A heater hangs 16 mm above the roof of a vacuum oven's steel chamber. This cover keeps its heat and warm air at the roof, and carries the insulation. Datum: the roof's outside, its middle line, and the inside of the back wall.
- Five stainless steel ribs cross the roof, 55 mm high. Their M4 threads lie 235 mm either side, at 115, 215, 315, 415 and 515 mm forward.
- Screws at the first and last rib hold the cover; those at the second and fourth also hold the insulation.
- Side covers: outer faces 413.8 mm from the middle, upper edges 53.6 mm above the roof. Close the corners.
- Front: the chamber flange begins 602 mm forward and reaches 44.3 mm above the roof. Close the gap above it.
- Rear: insulation begins 57.7 mm behind the datum.
- Load: 1.2 kg of glass wool.
- Heater sheath about 480 °C, chamber 220 °C.
- 150 a year.

Most of the heater's output leaves as radiation, and half of it goes upward, away from the chamber. A bright sheet throws much of that back, so I use bare aluminium 3003, laser-cut and bent.

The ribs support it every 100 mm and it carries only 1.2 kg of wool, so 0.61 mm is enough. Behind the first rib it overhangs 158 mm; there sheet and wool weigh 35 N/m² and bend it down by about 3 mm, which does no harm. It measures 828.8 x 658.7 mm and runs from the rear insulation to 1 mm short of the flange.

Three edges are folded down:
- Both sides have 20 mm laps outside the side covers. They overlap these by 18 mm, which closes the long corners without a seal.
- The front lip is 11 mm deep and ends 0.3 mm above the flange's upper edge.

The rear edge stays plain, since the insulation closes it.

Ten 5.2 mm holes match the ribs' threads. Aluminium outgrows the steel by about 6 µm/m·K x 235 mm x 200 K = 0.3 mm at each screw row, and the holes leave 0.6 mm round an M4 screw.

The part in FreeCAD (millimetres):

```python
"""Top duct. Its upper face is on z = 0, 55.6 above the roof; y runs forward from its mid-length, 271.7 forward of the back wall's inside."""

import FreeCAD as App
import Part
from FreeCAD import Vector
import math

BOTH = (-1, 1)
GA24 = 0.61
GA12 = 2.66
PANEL_HOLE = 5.2


def grid(xs, ys):
    return [(x, y) for x in xs for y in ys]


def pair(half):
    return (-half, half)


def row(pitch, count, middle=0):
    return [middle + pitch * (k - (count - 1) / 2) for k in range(count)]


ROOM_W = 711
ROOM_D = 610
WALL = GA12
SHELL_W = ROOM_W + 2 * WALL
FACE_Y = 998
FLANGE_T = 8
BACK_Y = FACE_Y - ROOM_D
RIB_H = 55
RIB_STEPS = row(100, 5, 300)
RIB_SCREW = 235
RIB_SCREW_IN = 15  # from the heel
DUCT_X = SHELL_W / 2 + RIB_H + 2 * GA24
DUCT_Y0, DUCT_Y1 = BACK_Y - WALL - RIB_H, FACE_Y - FLANGE_T - 1
DUCT_Y, DUCT_LIP = (DUCT_Y0 + DUCT_Y1) / 2, 11  # the lip closes a duct against the flange


def flange(side, edge, t, length, bend):
    """A leg folded square, down from a flat under z = 0. side: degrees from +x; edge: to the leg's outside; length: outside; bend: from and to along the bend."""
    y0, y1 = bend
    x, z = edge - 2 * t, -2 * t  # the bend's centre
    c = math.sqrt(0.5)
    outer = Part.Arc(Vector(x, y0, 0), Vector(x + 2 * t * c, y0, z + 2 * t * c), Vector(edge, y0, z))
    inner = Part.Arc(Vector(edge - t, y0, z), Vector(x + t * c, y0, z + t * c), Vector(x, y0, -t))
    straight = Part.makePolygon([
        Vector(edge, y0, z),
        Vector(edge, y0, -length),
        Vector(edge - t, y0, -length),
        Vector(edge - t, y0, z),
    ])
    end = Part.makeLine(Vector(x, y0, -t), Vector(x, y0, 0))
    profile = Part.Wire([outer.toShape()] + straight.Edges + [inner.toShape(), end])
    folded = Part.Face(profile).extrude(Vector(0, y1 - y0, 0))
    return folded.rotated(Vector(0, 0, 0), Vector(0, 0, 1), side)


def holes(d, points, depth=8):
    """Drills along z, to subtract: depth is shared out to both sides of each point."""
    return Part.makeCompound([Part.makeCylinder(d / 2, depth, Vector(x, y, -depth / 2)) for x, y in points])


def rib_screws(middle, steps=RIB_STEPS):
    """The ribs' tapped holes across and along a wall, from the plane y = middle."""
    return grid(pair(RIB_SCREW), [BACK_Y + step + RIB_SCREW_IN - middle for step in steps])


w = 2 * DUCT_X

half, flat = (DUCT_Y1 - DUCT_Y0) / 2, w / 2 - 2 * GA24
duct = Part.makeBox(2 * flat, 2 * half - 2 * GA24, GA24, Vector(-flat, -half, -GA24))
flanges = [flange(90, half, GA24, DUCT_LIP, pair(flat))]
for side in BOTH:
    flanges.append(flange(90 - 90 * side, w / 2, GA24, 20, sorted((-side * half, side * (half - 2 * GA24)))))
duct = duct.multiFuse(flanges).removeSplitter()
duct = duct.cut(holes(PANEL_HOLE, rib_screws(DUCT_Y)))

result = duct
Part.show(result)
```
